One servo sits in the middle of a drone's tail with its output on the elevators' hinge line, and this part carries its motion to both halves, 20° each way. With y along the hinge line, the servo's body runs from y -18 to 9 and 6.5 mm to either side of the line. Its arm's outer face is at y 17, with M2 threads 8 and 12.5 mm behind the line. Each elevator half seats from above at y ±38, on a level 2.5 mm above the line, and is held there by an M2 screw. The room reaches 15.5 mm ahead of the line between y -28 and 26; from there out to y ±34 only an 8 mm wide passage along it is free. A second servo lies from 10.5 mm behind the line, up to y 12.3. The servo stalls at 0.34 N m. There must be no play; 500 a year.

Play at the elevator is what I must avoid, so the link is one stiff piece bolted at every joint. It is a flat crank, laser-cut from 5 mm 6061 aluminium and not bent at all; the holes through its edge and the threads are drilled and tapped afterwards.

The straight ends lie on the hinge line. Between them the bar steps 11 mm forward to pass round the servo. Its inner edge is then 8.5 mm ahead, and at 20° of throw its corner still clears the servo's body by about 0.6 mm. A lug at y 17 to 22 lies against the servo's arm and takes two M2 screws.

Each end widens to a 10 x 5 mm pad whose top is the required 2.5 mm above the line, with an M2 thread through the full 5 mm. At servo stall the 5 x 5 bar sees only about 13 MPa in torsion. Its size comes from stiffness and thread depth.

The model, in build123d:

```python
"""Elevator yoke."""

import math
from build123d import *

SERVO_BELOW = 19
ARM_Z, ARM_T, ARM_R, ARM_INNER = 13, 3, 12.5, 8
ELEVATOR_Y = (41, 229)
ELEVATOR_ROOT_W = 6
YOKE_BAR = 5
YOKE_CRANK = 11
YOKE_PAD = 10
ELEVATOR_SERVO_Y = 1


def pin(d, start, end, draft=0):
    """A round pin that narrows by its draft toward the end."""
    way = Vector(end) - Vector(start)
    plane = Plane(start, z_dir=way)
    return Solid.make_cone(d / 2, d / 2 - way.length * math.tan(math.radians(draft)), way.length, plane) if draft else Solid.make_cylinder(d / 2, way.length, plane)


def drilled(holes):
    return [pin(d, at - way * 3, at + way * depth) for at, way, d, depth in holes]


YOKE_LEFT, ROOT_MID = ELEVATOR_SERVO_Y + ARM_Z + ARM_T, ELEVATOR_Y[0] - ELEVATOR_ROOT_W / 2


def yoke_plan():
    """A crank round the servo, with a pad at each end for an elevator's root."""
    h, left, right, tip = YOKE_BAR / 2, YOKE_LEFT, ELEVATOR_SERVO_Y - SERVO_BELOW - 1, ELEVATOR_Y[0] - 0.5
    with BuildSketch() as plan:
        Polygon((-h, tip), (-h, left + YOKE_BAR), (-ARM_R - 3, left + YOKE_BAR), (-ARM_R - 3, left), (YOKE_CRANK - h, left), (YOKE_CRANK - h, right), (-h, right), (-h, -tip), (h, -tip),
                (h, right - YOKE_BAR), (YOKE_CRANK + h, right - YOKE_BAR), (YOKE_CRANK + h, left + YOKE_BAR), (h, left + YOKE_BAR), (h, tip), align=None)
        with Locations((0, ROOT_MID), (0, -ROOT_MID)):
            Rectangle(YOKE_PAD, 2 * (tip - ROOT_MID))
        fillet(plan.vertices(), 0.8)
    return plan.sketch


def yoke_holes():
    return [(Vector(-r, YOKE_LEFT + YOKE_BAR, 0), Vector(0, -1, 0), 2.2, YOKE_BAR + 1.5) for r in (ARM_INNER, ARM_R)]


def yoke_threads(d=2):
    return [(Vector(0, side * ROOT_MID, YOKE_BAR / 2), Vector(0, 0, -1), d, YOKE_BAR + 3) for side in (1, -1)]


with BuildPart() as yoke:
    extrude(yoke_plan(), amount=YOKE_BAR / 2, both=True)
    add(drilled(yoke_holes() + yoke_threads()), mode=Mode.SUBTRACT)

result = yoke.part
```
